Two parallel upright plates form the cross beam under each end of a load cradle on a rail car, and this is one of them. Set the datum at the car's centreline and the bottom of the wheel flanges; the deck's underside lies 686 mm above it, and depths below are taken from that underside. The girders' inner walls stand 615 mm each side, and their top flanges, 25 mm thick, reach 20 mm in from those walls, tight under the deck. A flange plate closes the beam 281 mm below the deck. A 48 mm cable conduit passes through 520 mm to one side, 96 mm down. In the worst case the cradle presses with 80 kN at 195 mm each side of the centreline, shared by the two plates. The yearly quantity is 240.

Half of each 80 kN comes to this plate, so it carries 40 kN at two points, each 420 mm from a girder wall. Taking the lever to the girder's middle, 135 mm further on, gives 40 × 0.555 = 22 kN m.

A 15 mm S235 plate 281 mm deep takes that alone at 112 MPa. The deck and the lower flange, welded to its edges, bring the real stress well below this.

It is laser-cut, 1,230 mm wide, to fit between the girder walls. Each upper corner is notched 28 mm in and 33 mm down, which clears the girder's top flange by 8 mm and leaves that gap for its weld. The remaining 248 mm of edge is welded to the wall, with a shear of 11 MPa. The conduit hole is 48.4 mm, close enough to weld round the tube. It lies near the girder, where bending is smaller.

The part in FreeCAD (millimetres):

```python
"""Saddle beam web. x runs across the car from its centreline, y up from the bottom of the wheel flanges; the deck's underside is at y = 686."""

import FreeCAD as App
import Part
from FreeCAD import Vector

GAUGE = 1435  # between the heads of 38 kg/m rails
FLANGE_PLAY = 15
FLANGE_T = 25
RIM_W = 130
WHEEL_Y = (GAUGE - FLANGE_PLAY) / 2 - FLANGE_T + RIM_W / 2
PLATE = 15
HEAVY = 25
DECK_T = 14
DECK_TOP = 700
UNDER = DECK_TOP - DECK_T
GIRDER_W = 270  # over the webs
TOP_FLANGE_W = 310
WEB_TOP = UNDER - HEAVY
BAY = WHEEL_Y - GIRDER_W / 2  # half the room between the girders
NOTCH = 8  # round the top flange and its weld
SADDLE_BEAM_Z = 405
CABLE_Z = 590
CONDUIT_Y = -520
CONDUIT_D = 48
CONDUIT_PLAY = 0.4


def mirrored(half):
    """A whole outline from its right half."""
    return [*half, *[(-x, y) for x, y in reversed(half)]]


bottom = SADDLE_BEAM_Z

notch = WHEEL_Y - TOP_FLANGE_W / 2 - NOTCH
outline = mirrored([(notch, UNDER), (notch, WEB_TOP - NOTCH), (BAY, WEB_TOP - NOTCH), (BAY, bottom)])
points = [Vector(x, y, 0) for x, y in outline]
web = Part.Face(Part.makePolygon(points + points[:1])).extrude(Vector(0, 0, PLATE))
conduit = Part.makeCylinder((CONDUIT_D + CONDUIT_PLAY) / 2, PLATE, Vector(CONDUIT_Y, CABLE_Z, 0))

result = web.cut(conduit)
Part.show(result)
```
